This gear raises a robot's arm. The same part must fit the left and right shoulder, so we need two a year.

It sits on a 15 mm shaft against the inner ring (20.4 mm outside) of a ball bearing; measure along the shaft from that ring. The servo's pinion has 18 teeth, module 1.5, 20 degrees, on 42 mm centres, and fills 1 to 13 mm. The shaft has a 5.5 mm cross hole at 20 mm, which looks straight up when the arm hangs.

The drive gives up to 8.8 N m at the arm. The gear must also stop the arm at 95 degrees forward, against a fixed bar whose front face is 15 mm behind the shaft's axis and spans 42 to 54 mm above it. A pupil lifting the arm onto that stop brings 45 N m. It runs dry, indoors and slowly.

The centres fix the teeth: 2 x 42 / 1.5 - 18 = 38. At 8.8 N m the tooth force is 309 N, or about 44 MPa at the root over 12 mm of width, so 6061-T6 is enough. The blank is turned and bored to 15.02, then hobbed. A 1 mm nose of 20 mm diameter touches only the bearing's inner ring.

The stop load is five times the drive load, so it must not pass through the teeth. A hub of 40 mm diameter and 14 mm length takes an M8 dog-point screw into the shaft's cross hole, and a pressed 8 mm hardened dowel that reaches 48 mm from the axis to meet the bar. The dowel sits 12 mm deep and presses on the hub with about 176 MPa at its mouth, below the 276 MPa yield.

The dowel has to lean 13.4 degrees past upright at the stop. I ream two holes, 81.6 degrees to either side of the screw. Each shoulder uses the one that looks forward.

The model, in CadQuery:

```python
"""Pitch gear. From the inner ring of its bearing. It serves either side: the stop pin goes in the hole that looks forward."""

import cadquery as cq
from math import acos, asin, atan2, cos, degrees, hypot, pi, radians, sin, tan

BEARINGS = {"6801": (12, 21, 5, 14.9), "6002": (15, 32, 9, 20.4), "6805": (25, 37, 7, 28.8)}  # bore, outside, width, inner ring
LEAD_IN = 0.5
PRESS = 0.02
SIDES = (1, -1)  # left, right
HORN_Z = 18.5
HORN_PILOT = 1.5
SHOULDER_Y = -40
HOUSING_X = 106
MODULE, TEETH, BACKLASH, GEAR_W = 1.5, 28, 0.12, 12  # TEETH is half the sum of this gear's teeth and its pinion's
PINION_TEETH = 18  # the servo's pinion
PITCH_TEETH = 2 * TEETH - PINION_TEETH
GEAR_LIFT = HORN_Z - HORN_PILOT  # from the housing's face to the gears
CARTRIDGE_X = 90
SHAFT_D = BEARINGS["6002"][0]
SHAFT_DOG = 8
GEAR_HUB_D, GEAR_HUB_L, GEAR_NOSE_D = 40, 14, 20
GEAR_PIN, GEAR_PIN_REACH, SHOULDER_STOP_ANGLE = (8, 40), 48, 95  # a hardened dowel in the gear's hub meets the fixed bar, and stops the raised arm
GEAR_NOSE_L = GEAR_LIFT - (HOUSING_X - CARTRIDGE_X)
GEAR_SCREW_Z = GEAR_NOSE_L + GEAR_W + GEAR_HUB_L / 2
BRIDGE_W = 50


def radial_hole(d, angle):
    """A cutter from the axis out through the hub's wall."""
    return (
        cq.Workplane("YZ", origin=(0, 0, GEAR_SCREW_Z))
        .circle(d / 2)
        .extrude(GEAR_HUB_D)
        .rotate((0, 0, 0), (0, 0, 1), angle)
    )


def teeth(count=TEETH, z=0):
    """Involute spur gear outline, 20 degrees, with a tooth on x."""
    r = MODULE * count / 2
    base, tip, root = r * cos(radians(20)), r + MODULE, r - 1.25 * MODULE

    def flank(radius):
        roll = acos(min(base / radius, 1))
        return (pi * MODULE / 2 - BACKLASH) / (2 * r) + tan(radians(20)) - radians(20) - tan(roll) + roll

    side = [(root, flank(base) + 0.022), (base, flank(base)), (r, flank(r)), (tip, flank(tip))]
    outline = cq.Workplane("XY", origin=(0, 0, z))
    for k in range(count):
        a, b, c, d, e, f, g, h = (
            (radius * cos(2 * pi * k / count + way * half), radius * sin(2 * pi * k / count + way * half))
            for way, rows in ((-1, side), (1, side[::-1])) for radius, half in rows)
        outline = outline.lineTo(*a) if k else outline.moveTo(*a)
        outline = outline.lineTo(*b).threePointArc(c, d).lineTo(*e).threePointArc(f, g).lineTo(*h)
    return outline.close()


GEAR_PIN_LEAN = degrees(asin((-BRIDGE_W / 2 - SHOULDER_Y) / hypot(GEAR_PIN_REACH, GEAR_PIN[0] / 2)) - atan2(GEAR_PIN[0] / 2, GEAR_PIN_REACH))  # past upright, with its tip on the fixed bar, which is BRIDGE_W wide

z, c = GEAR_NOSE_L + GEAR_W, LEAD_IN
hub = (
    cq.Workplane("XY")
    .circle(GEAR_NOSE_D / 2)
    .extrude(z)
    .faces(">Z")
    .workplane()
    .circle(GEAR_HUB_D / 2)
    .extrude(GEAR_HUB_L)
    .faces(">Z")
    .edges()
    .chamfer(c)
)
gear = (
    teeth(PITCH_TEETH, GEAR_NOSE_L)
    .extrude(GEAR_W)
    .union(hub)
    .faces("<Z")
    .workplane(origin=(0, 0, 0))
    .hole(SHAFT_D + 0.02)
    .faces("<Z or >Z")
    .edges(cq.selectors.RadiusNthSelector(0))
    .chamfer(0.3)
)
gear = gear.cut(radial_hole(SHAFT_DOG, 0))
for s in SIDES:
    gear = gear.cut(radial_hole(GEAR_PIN[0] - PRESS, s * (GEAR_PIN_LEAN - SHOULDER_STOP_ANGLE)))

result = gear
```
